300 of these a year join the lid of a baking unit to its body. Along the axis, from the middle, two fixed cheeks 7 mm wide sit at ±19 mm and two ears of the lid, 10 mm wide, at ±28. All have 6 mm bores in anodised aluminium, without bushes, and the ears turn through 105°, some 90,000 times. Between the cheeks the pin passes a sleeve of 6.2 mm bore.

Outside each ear come a friction washer, a spring and an M6 nut, 8.3 mm together, drawn up to 530 N. Each washer must stand still while the ear turns, and passes 0.6 N m to the pin. The pin may not turn in the cheeks, where an M4 set screw reaches each bore from below. If someone pushes the open lid back, the ears load the pin with up to 400 N crosswise. It is warm, about 100 °C.

The pin carries a cross load and must stay smooth in the anodised aluminium bores, so it is 17-4PH stainless, bought as aged bar. It needs no hardening that could bend it after grinding. It is turned, ground to 5.95 mm for a free fit in the 6 mm bores, and threaded M6 at both ends.

One flat, 2.2 mm from the axis, does both locking jobs. The set screws bear on it in the cheeks, and at the ends it keys the washers. It lies below the thread's root, so a washer with a matching hole slides over the thread. Only two 9 mm lengths inside the ears stay fully round, for the ears to turn on.

The pin is 86 mm long: 66 over the ears and 10 at each end for the 8.3 mm of washer, spring and nut. Under 400 N, each ear bends it with 200 N at 9 mm from its cheek, about 110 MPa at the flat. The nuts' 530 N add about 20 MPa, and this steel carries both easily.

The part in FreeCAD (millimetres):

```python
"""Hinge pin."""

import FreeCAD as App
import Part
from FreeCAD import Vector

FORK_W = 66
FORK_GAP = 46
PIN_D, PIN_END, PIN_FLAT, JOURNAL = 5.95, 10, 2.2, 9  # M6 ends; flats key the pin to the block, and the washers to the pin
PIN_L = FORK_W + 2 * PIN_END
EARS = [i * (FORK_W + FORK_GAP) / 4 for i in (-1, 1)]

pin = Part.makeCylinder(PIN_D / 2, PIN_L, Vector(0, 0, -PIN_L / 2))

# the flat runs the whole length except at the round journals in the ears
flats = [
    (-PIN_L / 2, EARS[0] - JOURNAL / 2),
    (EARS[0] + JOURNAL / 2, EARS[1] - JOURNAL / 2),
    (EARS[1] + JOURNAL / 2, PIN_L / 2),
]
for z0, z1 in flats:
    pin = pin.cut(Part.makeBox(PIN_D, 2 * PIN_D, z1 - z0, Vector(PIN_FLAT, -PIN_D, z0)))

result = pin
Part.show(result)
```
